A slide's two end positions are each set by a screwed sleeve with a plastic buffer in its tip, which stops 2,500 N; one design serves both places, so 3,000 are needed a year. Distances run forward from the rear face of the part that holds it: in one place the M17 x 1 thread lies from 4.5 to 24 mm and the tip is set between 20 and 69 mm, in the other from 4.5 to 28 mm and between 26 and 86 mm. A fitter turns it from the rear with a 10 mm hexagon key, a soft clamp then presses on its thread anywhere along its length, and the buffer has a 13.5 mm head and a stem of 8.1 x 5 mm with an 8.8 mm bead that must snap in.

The sleeve is handled and stands out in the open, so it is stainless 303, which also cuts a clean thread. It is turned and threaded from bar.

The longest setting fixes the length: with the tip at 86 mm, 87 mm keeps the key end at the rear face, within reach. The thread runs from end to end, because holder and clamp can meet it anywhere.

The socket is 10.1 mm across flats and 9 mm deep, for a 10 mm key. It is broached into a 10.3 mm pilot, 11 mm deep, which gives the chips somewhere to go.

The tip has a seat of 8 × 5 mm for the buffer's stem, with a 9 mm groove near its floor for the bead. The flat round it is 15.4 mm across, so the buffer's 13.5 mm head is carried to its edge.

The part in OpenSCAD (millimetres):

```openscad
// Stop sleeve. Threaded from end to end; the socket is at z = 0, the tip at +z.

$fn = 96;
eps = 0.01;

M17 = 17;
POINT = 140;  // of the drills
SEAT_BEVEL = 0.5;
SLEEVE_L = 87;
SLEEVE_BEVEL = 2;
SLEEVE_TIP_BEVEL = 0.8;
SLEEVE_HEX = 10.1;  // socket to ISO 4762 for a 10 mm key to ISO 2936
SLEEVE_HEX_DEPTH = 9;
SLEEVE_PILOT = 10.3;
SLEEVE_PILOT_DEPTH = 11;
SLEEVE_MOUTH = 12.2;
BUFFER_SEAT = [8, 5];
BUFFER_GROOVE = [9, 1.8, 0.5];  // for the bead: diameter, width, height over the seat's floor

// A hole down -z with a chamfered mouth; it ends flat or in the drill's point.
module bore(d, depth, mouth, point = 0) {
    tip = point > 0 ? d / 2 / tan(point / 2) : 0;
    rotate_extrude()
        polygon([
            [0, eps],
            [d / 2 + mouth, eps],
            [d / 2 + mouth, 0],
            [d / 2, -mouth],
            [d / 2, -depth],
            [0, -depth - tip]
        ]);
}

module blank() {
    r = M17 / 2;
    rotate_extrude()
        polygon([
            [0, 0],
            [r - SLEEVE_BEVEL, 0],
            [r, SLEEVE_BEVEL],
            [r, SLEEVE_L - SLEEVE_TIP_BEVEL],
            [r - SLEEVE_TIP_BEVEL, SLEEVE_L],
            [0, SLEEVE_L]
        ]);
}

difference() {
    blank();

    rotate([180, 0, 0])
        bore(SLEEVE_PILOT, SLEEVE_PILOT_DEPTH, mouth = (SLEEVE_MOUTH - SLEEVE_PILOT) / 2, point = POINT);
    translate([0, 0, -eps])
        cylinder(r = SLEEVE_HEX / 2 / cos(30), h = SLEEVE_HEX_DEPTH + eps, $fn = 6);

    translate([0, 0, SLEEVE_L])
        bore(BUFFER_SEAT[0], BUFFER_SEAT[1], mouth = SEAT_BEVEL);
    translate([0, 0, SLEEVE_L - BUFFER_SEAT[1] + BUFFER_GROOVE[2]])
        cylinder(d = BUFFER_GROOVE[0], h = BUFFER_GROOVE[1]);
}
```
